- Twelve of these in each robot push plates and racks against fixed stops; 3600 a year.
- Datum, mm: axis of an M3 button-head screw in a vertical mounting face, 3.5 above the deck.
- The ware's side stands 4.89 in front of that face when seated. Press on it 27 to 33 along from the screw.
- Force on seated ware: 4 to 8 N.
- Ware comes straight down by hand, with a 1.2 chamfer round its bottom edge, and must not catch.
- Room along the face: 7 behind the screw, 41 ahead. Height: from the deck to 12 above it.
- Wiped with ethanol, irradiated with UV.

A leaf spring does the whole job in one piece. I cut it from 0.6 mm stainless spring strip 12 mm wide, to a width of 6 mm, and of 10.2 mm at the pad for the flare, and form it on a multi-slide.

From the screw the strip runs flat, rises at 14° and ends in a pad parallel to the ware. It is formed so that the middle of the pad stands about 1.3 mm too far forward when free, with the pad's end leaning a further 5° toward the ware; pressed back, the pad lies flat. The ware presses the strip back against its mounting face, which supports it up to the first bend, 8 mm beyond the screw. So it bends over the 22 mm from there to the middle of the pad, and a little over the 5 mm between screw head and bend. Seated ware feels 12 x 190,000 x 0.108 x 1.3 / (22² x (4 x 22 + 3 x 5)) = 6.4 N. The free pad must be held to 1.3 ± 0.2 mm, which gives 5.4 to 7.4 N and leaves the rest of the 8 N for the strip's tolerance in thickness. The stress at the bend is about 390 MPa, well within spring temper.

The pad carries a flare on top, 3.2 mm long and leaning back by 40°. Even with the clip relaxed, its upper edge stays behind the ware's side, so the chamfered ware slides in. The lower edge clears the deck by 0.5 mm.

The model, in CadQuery:

```python
"""Nest clip. As it sits against the ware; the flare on its pad leads the ware in.

The origin lies in the mounting face at the strip's end, 4 behind the screw's axis and level with it;
x runs along the strip, y toward the ware, z up.
"""

import math
import cadquery as cq

SBS = (127.76, 85.48)
NEST = (128.4, 86.2)
CLIP_T = 0.6
CLIP_W = 6
CLIP_KNEE = 12
CLIP_ANGLE = 14
CLIP_PAD = (31, 37)
CLIP_R = 2.5
CLIP_POCKET = 4.25
CLIP_HOLE = 4
CLIP_RISE = CLIP_POCKET + NEST[0] - SBS[0]
FLARE_L = 3.2
FLARE_ANGLE = 40
CLEARANCE = {2.5: 2.9, 3: 3.4, 4: 4.5, 5: 5.5}


def outline(*corners):
    """A polygon sketch; a third number rounds that corner."""
    points = [c[:2] for c in corners]
    shape = cq.Sketch().polygon(points + points[:1])
    for u, v, radius in [c for c in corners if len(c) == 3]:
        corner = cq.selectors.NearestToPointSelector((u, v, 0))
        shape = shape.reset().vertices(corner).fillet(radius)
    return shape.reset()


t, under, brow = CLIP_T, CLIP_RISE - CLIP_T, CLIP_W / 2 + 1.3
shoulder = CLIP_KNEE + under / math.tan(math.radians(CLIP_ANGLE))
mitre, flare_mitre = [t * math.tan(math.radians(angle / 2)) for angle in (CLIP_ANGLE, FLARE_ANGLE)]
flare_cos, flare_sin = math.cos(math.radians(FLARE_ANGLE)), math.sin(math.radians(FLARE_ANGLE))
lip = [
    (CLIP_RISE - inset * flare_cos - FLARE_L * flare_sin, brow - inset * flare_sin + FLARE_L * flare_cos)
    for inset in (0, t)
]

strip = outline(
    (0, 0),
    (CLIP_KNEE, 0, CLIP_R + t),
    (shoulder, under, CLIP_R),
    (CLIP_PAD[1], under),
    (CLIP_PAD[1], CLIP_RISE),
    (shoulder - mitre, CLIP_RISE, CLIP_R + t),
    (CLIP_KNEE - mitre, t, CLIP_R),
    (0, t),
)
flare = outline(
    (under, 0),
    (CLIP_RISE, 0),
    (CLIP_RISE, brow, CLIP_R + t),
    *lip,
    (under, brow - flare_mitre, CLIP_R),
)

pad = (
    cq.Workplane("YZ")
    .workplane(offset=CLIP_PAD[0])
    .placeSketch(flare)
    .extrude(CLIP_PAD[1] - CLIP_PAD[0])
)
clip = (
    cq.Workplane("XY")
    .placeSketch(strip)
    .extrude(CLIP_W / 2, both=True)
    .union(pad)
    .faces("<Y")
    .workplane(origin=(CLIP_HOLE, 0, 0))
    .hole(CLEARANCE[3])
)

result = clip
```
